This pulley drives the belt of a small tracked robot. A gear motor turns it through a floating coupling, while bearings inside the pulley carry the belt's pull.

Datum: the belt's middle plane, z pointing away from the motor.
- Belt: T10, 90 mm wide, moving 320 mm per turn. A guide rib 10 mm wide reaches in to 43.5 mm from the axis.
- Side plates at z ±46.5.
- Bearings: 12 × 28 × 8 at z 37 to 45, and 45 × 58 × 7 at z −45 to −38. Their outer rings must stay tight up to 50 °C.
- Coupling: a disc 41.3 mm across comes in from the motor's side, with its face at z −6.5. On it stands a tenon across the full diameter, 13.9 mm wide and 8 mm high. It wanders by 0.5 mm.
- 14 N m, 28 N m at peak, at 120 rpm, in spray.
- 200 a year, without special tooling.

A belt travel of 320 mm per turn means 32 teeth of T10. Solid toothed bar of that size is a catalogue item in 6061, so at 200 a year the teeth come ready cut. The shop saws, turns and bores, then anodises the pulley black with its bearing seats plugged, as the film would close them by 0.01 to 0.02 mm.

A groove 11 mm wide, down to a 43 mm radius, guides the rib. The bearing seats are 0.02 and 0.03 mm under size. Aluminium outgrows the large steel ring by 58 × 13e-6 = 0.00075 mm per degree, so that seat stays tight to about 60 °C.

A 55 mm room behind the large bearing leaves the coupling space to wander. Its floor has a 14 mm slot for the tenon. Contact lies outside the 24 mm centre bore, which gives about 15 MPa at 28 N m.

Six 23 mm holes from the outer face and twelve 9 mm holes round the room take out weight. At least 2 mm of wall stays under the groove.

CAD program (build123d, mm):

```python
"""Drive pulley."""

import math
from build123d import *

LEAD_IN = 0.5
WHEEL_BEARING = (12, 17.1, 28, 8)
FLANGE_BEARING = (45, 49, 58, 7)  # 6809; both: bore, inner ring, outside, width
BELT_W = 90
PULLEY_TEETH = 32
PULLEY_R = 50
WHEEL_R = 47.5
GROOVE_W = 11
GROOVE_R = 43
PLATE_R = 52
WHEEL_BORE_D = 24
PULLEY_HOLES, PULLEY_HOLE, PULLEY_HOLE_R, PULLEY_ROOM = 6, (23, 38), 28, (55, 39)  # the coupling lies in the room
RIM_HOLE, RIM_HOLE_R = (9, 44), 36.5  # twelve round the room; those that lie between the large holes go right through
TENON = (14, 8)
PULLEY_TIGHT = (0.02, 0.03)
DOWN = (Align.CENTER, Align.CENTER, Align.MAX)
FLIP = Rot(180, 0, 0)


def polar(r, angle):
    return r * math.cos(math.radians(angle)), r * math.sin(math.radians(angle))


def half_section(points):
    """Half of a turned piece, from (diameter, z) points."""
    return Face(Wire.make_polygon([(d / 2, 0, z) for d, z in points]))


def drilled(places, d, depth):
    with Locations(*places):
        Cylinder(d / 2, depth, align=DOWN, mode=Mode.SUBTRACT)


def pointed(places, d, depth):
    """Blind holes that end in the drill's point."""
    drilled(places, d, depth)
    with Locations(*[at * Pos(0, 0, -depth) for at in places]):
        Cone(0, d / 2, 0.3 * d, align=DOWN, mode=Mode.SUBTRACT)


def seat_profile(mouth, tight, bearing=WHEEL_BEARING, bore=WHEEL_BORE_D):
    """Seat of a bearing, from its mouth inward."""
    d, floor = bearing[2] - tight, mouth - bearing[3]
    return [(d + 2 * LEAD_IN, mouth), (d, mouth - LEAD_IN), (d, floor), (bore, floor)]


PULLEY_FLOOR = PULLEY_ROOM[1] - BELT_W / 2
PULLEY_OUTBOARD = seat_profile(BELT_W / 2, PULLEY_TIGHT[0])  # shoulders here and on the fixed journals inside the bearings hold them endwise
PULLEY_INBOARD = [*[(d, -z) for d, z in seat_profile(BELT_W / 2, PULLEY_TIGHT[1], FLANGE_BEARING, PULLEY_ROOM[0])], (PULLEY_ROOM[0], PULLEY_FLOOR), (WHEEL_BORE_D, PULLEY_FLOOR)]
GROOVE = [(2 * r, s * GROOVE_W / 2) for r, s in ((GROOVE_R, -1), (PLATE_R, -1), (PLATE_R, 1), (GROOVE_R, 1))]

with BuildPart() as pulley:
    with BuildSketch():
        Circle(PULLEY_R)
        with PolarLocations(0, PULLEY_TEETH):  # DIN 7721 T10
            Polygon((WHEEL_R - 0.2, -2), (PULLEY_R + 0.3, -3.3), (PULLEY_R + 0.3, 3.3), (WHEEL_R - 0.2, 2), align=None, mode=Mode.SUBTRACT)
    extrude(amount=BELT_W / 2, both=True)
    revolve(half_section(GROOVE), mode=Mode.SUBTRACT)
    revolve(half_section([(0, BELT_W / 2), *PULLEY_OUTBOARD, *reversed(PULLEY_INBOARD), (0, -BELT_W / 2)]), mode=Mode.SUBTRACT)
    with BuildSketch(Plane.XY.offset(PULLEY_FLOOR)):
        SlotOverall(PULLEY_ROOM[0] - 1, TENON[0])
    extrude(amount=TENON[1], mode=Mode.SUBTRACT)
    for face, r, hole in ((Pos(), PULLEY_HOLE_R, PULLEY_HOLE), (FLIP, RIM_HOLE_R, RIM_HOLE)):
        pointed([face * Pos(*polar(r, (k + 0.5) * 360 / PULLEY_HOLES), BELT_W / 2) for k in range(PULLEY_HOLES)], *hole)
    with PolarLocations(RIM_HOLE_R, PULLEY_HOLES):
        Hole(RIM_HOLE[0] / 2)

result = pulley.part
```
